A portable generator stands on two wheels and two feet. Design the foot, which must also keep the set from rolling away.

Measure from the floor. The underside of the steel leg is 26 mm up, a flat strip 41 mm wide. An M8 bolt comes from below; its head is 8.1 mm high and its flange 18 mm across. A steel sleeve, 14.3 mm outside and 10 mm long, stands between flange and leg and takes the bolt's clamp. The foot has to stay on that sleeve while the leg is being assembled.

Full of petrol the set weighs 516 N. Its centre of mass is up to 178 mm from the axle and the feet are 266 mm from it, so each foot carries 516 × 178 / 266 / 2 = 173 N. Transport knocks of 5 g make that 863 N.

Outdoor use, from −15 °C. Yearly need: 60,000.

The foot must grip the floor and soften knocks, so it is natural rubber, pressed in a mould that parts 1 below its top face, where the rounding of the rim begins. The outside narrows from 58 at the top to 57 at the floor, which lets it draw.

The tread is a ring with about 1,400 mm² on the floor. At 863 N that is 863 / 1,400 = 0.6 MPa.

Inside the ring is a recess 16 deep. The bolt's head takes 8.1 of it, which leaves 7.9 for squeeze and wear before steel meets the floor. The recess is 28 wide at its root, so there is 5 round the bolt's flange for a socket.

Above it a web 10 thick matches the sleeve's length. Its bore is 13.9, so the rubber is stretched by 2.5% and holds the sleeve by itself. Once bolted, the 18 flange overlaps the rubber by 1.9 all round, and the foot cannot pull off.

The part in build123d (millimetres):

```python
"""Foot. It grips a steel sleeve, which its bolt clamps to the leg."""

import math
from build123d import *

X, Y, Z = "X", "Y", "Z"
STRETCH = 0.025  # of the rubber round the steel sleeve
FOOT_D = 58
FOOT_H = 26
FOOT_WEB = 10
SLEEVE_D = 14.287


def corners(outline):
    """Each corner with its radius and the ways in and out."""
    points = [Vector(*p[:2]) for p in outline]
    for k, p in enumerate(points):
        yield p, (*outline[k], 0)[2], (p - points[k - 1]).normalized(), (points[(k + 1) % len(points)] - p).normalized()


def closed(runs):
    """The face inside single points and three-point arcs, joined by lines."""
    edges = []
    for run, following in zip(runs, [*runs[1:], runs[0]]):
        if len(run) == 3:
            edges.append(Edge.make_three_point_arc(*run))
        if (Vector(run[-1]) - Vector(following[0])).length > 1e-6:
            edges.append(Edge.make_line(run[-1], following[0]))
    return Face(Wire(edges))


def sketch(outline):
    if isinstance(outline, (Face, Sketch)):
        return outline.face()
    runs = []
    for p, r, way_in, way_out in corners(outline):
        half = math.radians(way_in.get_angle(way_out)) / 2
        reach = r * math.tan(half)
        runs.append((p - way_in * reach, p + (way_out - way_in).normalized() * (r / math.cos(half) - r), p + way_out * reach) if r else (p,))
    return closed(runs)


def plane(axis, h):
    return {X: Plane.YZ.offset(h), Y: Plane.XZ.offset(-h), Z: Plane.XY.offset(h)}[axis]


def turn(axis, profile, at=(0, 0), mode=Mode.ADD):
    """Revolves a profile of (radius, place along the axis)."""
    body = revolve(Plane.XZ * sketch(profile), Axis.Z, mode=Mode.PRIVATE)
    add(Plane(plane(axis, 0).from_local_coords(tuple(at)), z_dir=Vector(**{axis: 1})) * body.solid(), mode=mode)


bore = SLEEVE_D / 2 * (1 - STRETCH)
with BuildPart() as part:
    turn(Z, [(15, 0, 1), (FOOT_D / 2 - 0.5, 0, 2), (FOOT_D / 2, FOOT_H, 1), (bore, FOOT_H), (bore, FOOT_H - FOOT_WEB), (14, FOOT_H - FOOT_WEB, 1)])

result = part.part
```
